This part holds one travel wheel at the end of a gantry's sill. Sizes are from the wheel's axis, at mid-width.

The sill it continues is 200 wide and 300 high with a 12 wall, its top 192.5 above the axis. A welded plate closes the outer end, 240 from the axis.

The wheel is 350 over its flanges and 118 wide. It arrives pressed on its axle, which is 226 long with journals of 70, and the set must go in and out from below. A bearing cartridge then enters from each side: spigot 144.9, flange 200 seated 100 from the middle, five 13.5 holes on a 175 circle, one at the top.

The wheel pushes up with 52 kN. Indoors, metal dust. We need 16 a year, and there is no large boring mill.

The housing continues the sill, so I use the same S355 tube, 200 × 300 × 12. At 480 long, with the axle in the middle, it fits an ordinary mill, which a whole sill would not.

Both side walls are bored 145 for the cartridge spigots. Each wall takes 26 kN on 145 × 12 mm, about 15 MPa.

The pressed wheel set decides the rest. A pocket of 364 × 130 in the floor passes the wheel with 7 to spare at each end and 6 at each side. The axle is longer than the tube is wide, so a slot of 72 runs from the bottom edge up into each bore and lets the journals through.

Five M12 threads a side go straight through the wall. With one at the top, none falls at the bottom, where the slot is.

The part in CadQuery (millimetres):

```python
"""Wheel housing, along x from one end, with z = 0 at the tube's mid-height. The wheel's axis lies along y at x = 240, z = -42.5."""

import cadquery as cq

RAIL_TOP = 90
SILL = (200, 300, 12)
SILL_TOP = 440
HOUSING_L = 480  # the sill's ends are bored apart and butt-welded on
POCKET, AXLE_SLOT = (364, 130, 12), 72  # the wheel goes in here from below with its axle
WHEEL_D = 315
CARTRIDGE_D = 145
CARTRIDGE_PCD = 175
CARTRIDGE_SCREWS = 5
CARTRIDGE_SCREW_D = 12
AXLE_Z = RAIL_TOP + WHEEL_D / 2
SILL_Z = SILL_TOP - SILL[1] / 2
HOUSING_BORE = (HOUSING_L / 2, AXLE_Z - SILL_Z)

w, h, wall = SILL
inside = (
    cq.Workplane("XY")
    .box(HOUSING_L, w - 2 * wall, h - 2 * wall, centered=(False, True, True))
    .edges("|X")
    .fillet(wall)
)
housing = (
    cq.Workplane("XY")
    .box(HOUSING_L, w, h, centered=(False, True, True))
    .edges("|X")
    .fillet(2 * wall)
    .cut(inside)
)

pocket = (
    cq.Workplane("XY", origin=(HOUSING_L / 2, 0, -h / 2))
    .box(POCKET[0], POCKET[1], wall, centered=(True, True, False))
    .edges("|Z")
    .fillet(POCKET[2])
)
axle_slot = cq.Workplane("XY", origin=(HOUSING_BORE[0], 0, -h / 2)).box(
    AXLE_SLOT, w, HOUSING_BORE[1] + h / 2, centered=(True, True, False)
)

housing = (
    housing.copyWorkplane(cq.Workplane("XZ", origin=(HOUSING_BORE[0], -w / 2, HOUSING_BORE[1])))
    .hole(CARTRIDGE_D, w)
    .polarArray(CARTRIDGE_PCD / 2, 90, 360, CARTRIDGE_SCREWS)
    .hole(CARTRIDGE_SCREW_D, w)
    .cut(pocket)
    .cut(axle_slot)
)

result = housing
```
